The outermost link of a walking toy's leg, ending in the foot. Datum: hip centre; x toward the knee, y toward the leg's back, in mm.
- Knee at (26, 0), with a second one at (19.8, 1) for a longer stride. Foot at (63.5, −19.5).
- Hip and knee studs, on an upper rocker and a rod: 3.6 across, with lugs 5.4 over their tips and 1.8 wide, lying along those links. Between link and lugs there is 3.4.
- Measured from x toward y, the rocker stands at 50 to 119 degrees in walking and the rod at 50 to 108. Neither may come off there.
- Fitted by a child without tools.
- If the foot is held in mid-stride, the motor pushes it along the floor with 9 N, up to 41 below the knee.
- Four legs of each hand per toy; 800,000 a year.

Left and right legs would mean two moulds and a sorting job for the child. I make the leg symmetrical about its middle plane, so it turns over to serve the other hand.

All three eyes are 3.8 mm with key slots for the lugs. The hip's slot lies along x and the knees' slots at 135 degrees, outside the walking angles.

The body is a web 1.8 mm thick between two arcs, with a middle rib that brings it to 3 mm. It tapers from about 8 mm at the knee to a round foot of 1.6 mm radius, as the bending falls off. Just beyond the knee, 9 N × 35 mm = 315 N mm acts on 1.8 × 7.9²/6 = 19 mm³, without counting the rib: about 17 MPa. That suits moulded ABS, and the stress stays much the same down the shank.

The model, in CadQuery:

```python
"""Leg."""

import math

import cadquery as cq

DRAFT = 1
PLAY = 0.2  # on the diameter of a moulded pivot, and between links
THIGH = 26  # hip to the short-stride knee eye
LONG_STRIDE_EYE = (19.8, 1)  # on the leg: along the thigh, and toward its back
FOOT, FOOT_R = (63.5, -19.5), 1.6
LEG_T = 3
STUD_D = 3.6
LUG_L = 5.4
LUG_W = 1.8
KEY_PLAY = 0.3
KNEE_KEY = 45
WEB_T = 1.8
HIP_D = 9
KNEE_D = 7.6
LEG_BACK, LEG_BELLY = (29, 4.4), (26, -3.6)  # points on the leg's two arcs
RIB_W, RIB_ROOT_W, RIB_THINNING = 2.2, 3.2, 0.3


def polar(radius, degrees, centre=(0, 0)):
    angle = math.radians(degrees)
    return (centre[0] + radius * math.cos(angle), centre[1] + radius * math.sin(angle))


def keyed_eyes(centres, angle=0):
    return (
        cq.Workplane("XY")
        .pushPoints(centres)
        .circle((STUD_D + PLAY) / 2)
        .extrude(LEG_T, both=True)
        .pushPoints(centres)
        .slot2D(LUG_L + KEY_PLAY, LUG_W + KEY_PLAY, angle)
        .extrude(LEG_T, both=True)
    )


def leg_strip(z, hip_half, back, belly, foot_half):
    """A strip between two arcs, from the hip to the round foot."""
    return (
        cq.Workplane("XY", origin=(0, 0, z))
        .moveTo(*polar(hip_half, 102))
        .threePointArc(back, polar(foot_half, 48, FOOT))
        .threePointArc(polar(foot_half, -42, FOOT), polar(foot_half, -132, FOOT))
        .threePointArc(belly, polar(hip_half, -78))
        .close()
        .val()
    )


knees = [(THIGH, 0), LONG_STRIDE_EYE]

webs = [
    leg_strip(
        z,
        HIP_D / 2 - 0.1 - lean,
        (LEG_BACK[0], LEG_BACK[1] - lean),
        (LEG_BELLY[0], LEG_BELLY[1] + lean),
        FOOT_R - lean,
    )
    for z, lean in ((-WEB_T / 2, 0.05), (0, 0), (WEB_T / 2, 0.05))
]
ribs = [
    leg_strip(z, half, (THIGH, half + 0.1), (THIGH, 0.1 - half), half - RIB_THINNING)
    for z, half in ((-LEG_T / 2, RIB_W / 2), (0, RIB_ROOT_W / 2), (LEG_T / 2, RIB_W / 2))
]
leg = cq.Workplane(obj=cq.Solid.makeLoft(webs, True)).union(
    cq.Workplane(obj=cq.Solid.makeLoft(ribs, True))
)

for centre, diameter in zip([(0, 0), *knees], (HIP_D, KNEE_D, KNEE_D)):
    boss = (
        cq.Workplane("XY")
        .moveTo(*centre)
        .circle(diameter / 2)
        .extrude(LEG_T / 2, both=True, taper=2 * DRAFT)
    )
    leg = leg.union(boss)

leg = leg.cut(keyed_eyes([(0, 0)])).cut(keyed_eyes(knees, -KNEE_KEY))

result = leg
```
